The chamber side of the evaporator's door needs a cover plate. It clamps the window's glass and carries the door gasket. 200 a year.

Positions are from the window's centre, across and up. The plate lies flat on the door's back, where M3 nuts wait at ±105 across and -137, -27 and 83 up. A lining with a 1.2 mm wall, 158.6 x 234.6 mm inside with 27.8 mm corners, is joined to its front, centred on the window. Through it the plate squeezes the foam round the glass.

The silicone gasket is glued on behind. Its centreline is a 210 x 344 mm rectangle with 36 mm corners, centred 27 mm below the window. Its foot is 13 mm wide, with a hollow 9 mm wide inside. It stands 14.8 mm high and should be squeezed by 2 mm when the door shuts, with the frame 14 mm from the door's back.

Hinges and catch leave 120 mm free either side of the centre. Solvent vapour and ethanol reach it.

Two things meet on this plate, the glass clamp and the gasket, and I let them share the same line. The six 3.4 mm screw holes lie on the gasket's centreline. The M3 heads, 5.7 mm across, then disappear into its 9 mm hollow, away from vapour and cleaning cloths.

The plate is laser cut from 304, because solvent reaches it, and polished after welding. Its thickness is 1.2 mm. That leaves 14 - 1.2 = 12.8 mm for the gasket, which is the 2 mm squeeze asked for.

The outline follows the gasket's foot: 223 x 357 mm with 42.5 mm corners. The foot is supported over its full width, and the plate's sides, at 111.5 mm from the centre, stay clear of hinges and catch.

The opening is 158.6 x 234.6 mm, flush with the lining, so there is no ledge to clean. It sits 27 mm above the plate's middle, because the window is higher than the gasket's centre.

The part in CadQuery (millimetres):

```python
"""Mirror plate. The window's centre is at x = 0, z = 226, with z up; the door's back is at y = 17, and aft is +y, towards the chamber."""

import cadquery as cq

T = 1.2
SILL = 15
LINTEL = 385
DOOR_T = 17
DOOR_PLAY = 2
DOOR_Z = (SILL + LINTEL - DOOR_PLAY) / 2
WINDOW_Z = 226
GASKET = (210, 344, 36)
GASKET_W = 10
REVEAL = (161, 237, 29)


def rounded(z, size, depth, grow=0):
    """A rectangle (width, height, corner radius), grown all round, extruded aft from the door's back."""
    return (
        cq.Workplane("XY", origin=(0, DOOR_T, z))
        .box(size[0] + 2 * grow, depth, size[1] + 2 * grow, centered=(True, False, True))
        .edges("|Y")
        .fillet(size[2] + grow)
    )


screw_holes = (
    cq.Workplane("XZ", origin=(0, DOOR_T, DOOR_Z))
    .rarray(GASKET[0], 110, 2, 3)
    .circle(3.4 / 2)
    .extrude(5, both=True)
)

plate = (
    rounded(DOOR_Z, GASKET, T, GASKET_W / 2 + 1.5)
    .cut(rounded(WINDOW_Z, REVEAL, T, -T))
    .cut(screw_holes)
)

result = plate
```
